- Keeps a robot's track plate parallel to its hull wall, below the rail that carries the plate's top edge.
- The wall is 3 mm thick and the plate 5 mm, with 20 mm between their facing sides.
- Both have a 6.6 mm hole on the spacer's axis. The rail's screws lie 44 mm above it, and the glass 72 mm below.
- In a skid turn the track pushes sideways with about 145 N at the glass, either way.
- Free room round the axis: 50 mm across.
- Wet, outdoors.
- 600 a year.

The sideways push acts 116 mm below the rail's screws and the spacer only 44 mm below them. If it holds the plate alone, it sees 145 × 116 / 44 = 380 N, as push or pull. So it has to be screwed at both ends, not just trapped.

It is a 20 mm round of 6061, 20 long, tapped M6 right through. An M6 × 12 screw enters from each side, 7 mm deep through the plate and 9 through the wall, and the two tips stay 4 mm apart.

With 0.5 mm chamfers each end face still has about 255 mm², or 1.5 MPa under the push. The diameter is there to keep the plate square, not for strength. Turning, tapping and parting off take one set-up; anodising follows.

CAD program (CadQuery, mm):

```python
"""Plate spacer."""

import cadquery as cq

PROFILE_W = 20
SPACER_D = 20

result = (
    cq.Workplane("XY")
    .circle(SPACER_D / 2)
    .extrude(PROFILE_W)
    .faces("<Z or >Z")
    .edges()
    .chamfer(0.5)
    .faces(">Z")
    .workplane()
    .hole(6)
)
```
